- The turning part of a small hand valve that shuts one finger's air line on a glove. In line with the tube means open, a quarter turn means shut.
- Datum: the crossing of tube axis (y) and turning axis (z).
- Valve body: 8.4 mm across, from z = -4.1 to 3.8. Two recesses in its top, floor at z = 2.3, each span 120° and are centred on the x axis.
- A silicone sleeve in the body has a 4.1 mm bore and a 5.8 mm outside, from z = -2 to 2, with 2.2 mm ports along y.
- Below it, from z = -2.6 down, the body narrows to a 3.9 mm hole. A 2.5 x 1.5 mm O-ring is to go on from beneath.
- The air tubes, 7 mm outside, sit on barbs along y on both sides of the body, from 4.3 mm out. Stretched there, they reach up to about z = 3.9, and the lever must pass over them.
- 80 kPa or 55 kPa of vacuum; no grease.
- Weak or elderly fingers turn it: 3 N or so at the end.
- The next valve's axis is 18.8 mm away. A strap lies 7.5 mm above the datum.
- 150,000 a year.

Plug and lever are one piece, so the handle can't slip on its stem. Acetal slides on silicone without grease and is injection moulded.

The plug is 4.4 mm across in a 4.1 mm sleeve. It squeezes the sleeve's wall from 0.85 to 0.70 mm, about 18%, which seals it dry. I estimate 0.02 N m to turn it. A fingertip presses about 7 mm out, which makes 2.9 N.

The lever is 18 mm long, so two neighbours 18.8 mm apart can't touch. It points along the cross bore, about 2.2 mm wide, and so shows whether the valve is open. Two teeth of 30° run in the 120° recesses, which leaves exactly 90° of turn with a stop at both ends.

Below the body a groove takes the O-ring, which is wider than the 3.9 mm hole and keeps the plug in. A recess from the top cores out the thick hub. The top is at 7.3 mm, under the strap.

CAD program (CadQuery, mm):

```python
"""Valve lever."""

import cadquery as cq

VALVE_D, VALVE_TOP, VALVE_BOTTOM = 8.4, 3.8, -4.1
PLUG_D, PLUG_END, PLUG_BORE, LIP_D = 4.4, -2.4, 2.2, 3.9    # the plug runs dry, so that its lever takes about 3 N to turn
KEEPER_D, KEEPER_CORD = 2.5, 1.5                     # O-ring that keeps the plug in
KEEPER_Z = VALVE_BOTTOM - KEEPER_CORD / 2 + 0.2
KEEPER_GROOVE = (KEEPER_Z - KEEPER_CORD / 2, KEEPER_Z + KEEPER_CORD / 2)
LEVER_L, LEVER_W, LEVER_Z, LEVER_TOP = 18, 3.6, 4.5, 7.3
VALVE_TURN, TOOTH, NOTCH_Z = 90, 30, 2.3


def lathe(points, degrees=360):
    """A section of (radius, z) points, turned about Z."""
    return cq.Workplane("XZ").polyline(points).close().revolve(degrees, (0, 0, 0), (0, 1, 0))


r, hub, neck, (low, high) = VALVE_D / 2, VALVE_TOP + 0.1, LIP_D / 2 - 0.1, KEEPER_GROOVE

stem = [(0, LEVER_TOP), (r - 0.1, LEVER_TOP), (r, LEVER_Z), (r, hub), (PLUG_D / 2 + 0.03, hub), (PLUG_D / 2 - 0.03, PLUG_END + 0.4),
        (neck, PLUG_END - 0.1), (neck, high), (KEEPER_D / 2 + 0.05, high), (KEEPER_D / 2 + 0.05, low), (neck, low), (neck, low - 0.5), (neck - 0.4, low - 1), (0, low - 1)]
lever = lathe(stem).edges(">Z").fillet(0.4)

handle = (
    cq.Workplane("XY", origin=(0, 0, LEVER_Z))
    .slot2D(LEVER_L, LEVER_W, 90)
    .extrude(LEVER_TOP - LEVER_Z - 0.4, taper=3)
)
lever = lever.union(handle)

tooth = lathe([(2, NOTCH_Z + 0.1), (r - 0.05, NOTCH_Z + 0.1), (r - 0.05, hub + 0.3), (2, hub + 0.3)], TOOTH)
for turn in (0, 180):
    lever = lever.union(tooth.rotate((0, 0, 0), (0, 0, 1), turn - (VALVE_TURN + TOOTH) / 2))

cup = [(0, LEVER_TOP), (3, LEVER_TOP), (2.9, LEVER_Z + 0.9), (1.1, LEVER_Z + 0.5), (1.05, 2.4), (0, 2.4)]
lever = lever.cut(lathe(cup))

bore = cq.Workplane("XZ", origin=(0, 3, 0)).circle((PLUG_BORE + 0.1) / 2).extrude(6, taper=0.5)
lever = lever.cut(bore)

result = lever
```
